- A trim piece on the round forearm of a robot hand. It covers part of the fluted wall and offers a flat, raised field for a label of up to 55 × 14 mm.
- Datum: the forearm's vertical axis, bench at z = 0, angles from the middle of the piece.
- Forearm wall: radius 52.3, with flutes 1 mm deep.
- Below: the base's deck at z 40, radius 54.3. Above: the collar at z 121, radius 53.3.
- At -13° it meets the edge of a frame whose outer radius is 54. On the other side the wall is free up to 40°.
- No load but handling. Indoors, two a year.

This piece only has to follow a cylinder and look clean, so it is a thin PLA shell, printed upright. Both curved faces are then vertical and need no support.

Its inner radius of 52.35 mm lies on the crests of the flutes with 0.05 mm for glue. The outer radius of 54 mm runs flush with the frame, which leaves a 1.65 mm wall. It is 81 mm high and fills the space between deck and collar. It spans just under 26°, with 0.1° taken off each edge so that it does not bind against the frame.

The label's field is a block 16 mm wide with its flat face 57.5 mm from the axis. Its ends slope at 45°, so the lower one prints without support, and 62.6 mm of flat height remains for a 55 mm label.

The part in FreeCAD (millimetres):

```python
"""Badge strip."""

import math
import FreeCAD as App
import Part
from FreeCAD import Vector

BASE_TOP = 40.0
TUBE_TOP = 121.0
TUBE_R = 52.3
FRAME_R = 54.0
BADGE_Z = 44.0
BADGE_TOP = 116.0
BADGE_W = 16.0
BADGE_R = 57.5
BADGE_STRIP_ANGLE = 13


def sin(degrees):
    return math.sin(math.radians(degrees))


def cos(degrees):
    return math.cos(math.radians(degrees))


def polar(r, angle, z=0):
    return Vector(r * cos(angle), r * sin(angle), z)


def frame_blank(first, last):
    a0, a1 = first + 0.1, last - 0.1
    mid = (a0 + a1) / 2
    inner = TUBE_R + 0.05
    o0, om, o1 = (polar(FRAME_R, a, BASE_TOP) for a in (a0, mid, a1))
    i0, im, i1 = (polar(inner, a, BASE_TOP) for a in (a0, mid, a1))
    wire = Part.Wire([
        Part.Arc(o0, om, o1).toShape(),
        Part.LineSegment(o1, i1).toShape(),
        Part.Arc(i1, im, i0).toShape(),
        Part.LineSegment(i0, o0).toShape(),
    ])
    return Part.Face(wire)


root = TUBE_R + 0.5
rise = BADGE_R - root
strip = frame_blank(-BADGE_STRIP_ANGLE, BADGE_STRIP_ANGLE).extrude(Vector(0, 0, TUBE_TOP - BASE_TOP))

side = [(root, BADGE_Z), (BADGE_R, BADGE_Z + rise), (BADGE_R, BADGE_TOP - rise), (root, BADGE_TOP)]
points = [Vector(x, -BADGE_W / 2, z) for x, z in side]
badge = Part.Face(Part.makePolygon(points + points[:1])).extrude(Vector(0, BADGE_W, 0))

result = strip.fuse(badge).removeSplitter()
Part.show(result)
```
